Lower body of a one-hand tool that carries photomasks. The jaw mechanism works inside it, under a screwed cover. Positions in mm: back from the front face, sideways from the mid-plane, down from the cover joint.

- Underside fits a stand pocket 60 × 38.
- Two 6 × 28 pivot dowels, 12.5 back and 21 either side, end flush with the joint. Hubs 12 across turn on them, based 12 down.
- Jaw bodies reach 6.5 down, and 34.5 back within 15 either side. Their teeth sweep forward to 4.1 back. Lugs under them sweep forward to 5 back.
- A slider 22 wide and 5 high rests 12 down, 13 to 26 back, and runs 1.7 forward.
- A 15 wide lever leaves at the back and rests on a floor 24 down. Its 6 × 40 hinge pin lies crosswise, 21.5 back and 18 down, under 420 N.
- Two M4 cover screws, 25.5 back and 20 either side, enter 8.6.
- Cleanroom, no grease; drains charge at 1E6 to 1E9 ohm.
- 200 a year.

Jaws and slider drop in from the joint face, so the housing is a block with stepped pockets, each open upwards. It is milled from static-dissipative acetal, which drains charge and runs dry. At 200 a year a mould isn't worth its cost.

The pocket floors lie 7, 12 and 24 mm down, for jaws, slider and lever. The lever slot is 15.4 mm wide, 0.2 mm clear a side. Corners have radii of 3 mm or more for the cutter.

The dowel seats are reamed to 5.97 mm for a press fit. They grip 16 mm of each dowel below the hub floor, with 6.5 mm of plastic beneath. Beside the hubs the outer wall is 2.5 mm, the most that the 60 mm width leaves.

The hinge bore is blind and enters from one side. The pin's short end has 5.3 mm of seat; half of 420 N there is 210/(5.3 × 6), about 7 MPa.

The cover screws enter 8.6 mm into 10 mm of thread.

The model, in build123d:

```python
"""Housing. x runs back from the front face, z up from the top of the cover, 11.5 above the joint."""

from build123d import *

HEAD_L, HEAD_W, HEAD_H, HEAD_R, EDGE_R = 38, 60, 46.5, 10, 2
HEAD_PLAN = [(0, HEAD_W / 2, HEAD_R), (HEAD_L, HEAD_W / 2, HEAD_R)]
SEAM_Z = -11.5  # joint of housing and cover
COVER_SCREWS = [(25.5, -20), (25.5, 20)]
M4 = 4
COVER_TAP = 10
PITCH = {4: 0.7, 8: 1.25}
UNDER_TAP, UNDER_REAMER = 1.2, 0.5
DOWEL = 6
TIGHT = -0.03
ARM_X = 12.5
MODULE = 2
TEETH = 21
SHAFT_Y = MODULE * TEETH / 2
SHAFTS, SHAFT_L = [(ARM_X, -SHAFT_Y), (ARM_X, SHAFT_Y)], 28
HUB_R = 6
HINGE_X = 21.5
HINGE_Z = -29.5
HINGE_END = -13
LEVER_W = 15
SLIDE_W = 22
FLOOR_Z = -18.5
CHANNEL_Z = -23.5
LEVER_SLOT_Z = -35.5
WELL_R, SLOT_HALF, CHANNEL_HALF = HUB_R + 0.5, LEVER_W / 2 + 0.2, SLIDE_W / 2 + 0.1
ROOM_FRONT, ROOM_BACK, ROOM_HALF, CHANNEL_BACK, SLOT_FRONT = 4, 35.5, 15.5, 30, 11.5
ROOM = [(ROOM_FRONT, SHAFT_Y + WELL_R, WELL_R), (ARM_X + WELL_R, SHAFT_Y + WELL_R, WELL_R),
        (ARM_X + WELL_R, ROOM_HALF, 3), (ROOM_BACK, ROOM_HALF, 3.5)]
CHANNEL = [(ROOM_FRONT, CHANNEL_HALF, 3.5), (CHANNEL_BACK, CHANNEL_HALF, 3.5)]
LEVER_SLOT = [(SLOT_FRONT, SLOT_HALF, 4.5), (HEAD_L + 6, SLOT_HALF, 4.5)]


def outline(points):
    """A face through corners (x, y, radius); an (x, y) between two corners is the crown of an arc."""
    with BuildSketch() as sketch:
        with BuildLine():
            for a, b, c in zip(points, points[1:] + points[:1], points[2:] + points[:2]):
                if len(b) == 2:
                    ThreePointArc(a[:2], b, c[:2])
                elif len(a) == 3:
                    Line(a[:2], b[:2])
        make_face()
        for x, y, radius in (p for p in points if len(p) == 3 and p[2]):
            fillet(sketch.vertices().sort_by_distance((x, y, 0))[0], radius)
    return sketch.sketch


def symmetric(half):
    return outline(half + [(x, -y, radius) for x, y, radius in reversed(half)])


with BuildPart() as housing:
    with BuildSketch(Plane.XY.offset(-HEAD_H)):
        add(symmetric(HEAD_PLAN))
    extrude(amount=HEAD_H + SEAM_Z)
    fillet(housing.edges().group_by(Axis.Z)[0], EDGE_R)
    for plan, floor in ((ROOM, FLOOR_Z), (CHANNEL, CHANNEL_Z), (LEVER_SLOT, LEVER_SLOT_Z)):
        with BuildSketch(Plane.XY.offset(floor)):
            add(symmetric(plan))
        extrude(amount=SEAM_Z - floor, mode=Mode.SUBTRACT)
    with Locations(Plane.XY.offset(SEAM_Z)):
        with Locations(*SHAFTS):
            Hole(WELL_R, SEAM_Z - CHANNEL_Z)
            Hole((DOWEL + TIGHT) / 2, SHAFT_L + UNDER_REAMER)
        with Locations(*COVER_SCREWS):
            CounterBoreHole((M4 - PITCH[M4]) / 2, M4 / 2, COVER_TAP, COVER_TAP + UNDER_TAP)
    with BuildSketch(Plane.XZ.offset(UNDER_REAMER - HINGE_END)):  # blind hinge bore from the far side
        with Locations((HINGE_X, HINGE_Z)):
            Circle((DOWEL + TIGHT) / 2)
    extrude(amount=-HEAD_W, mode=Mode.SUBTRACT)

result = housing.part
```
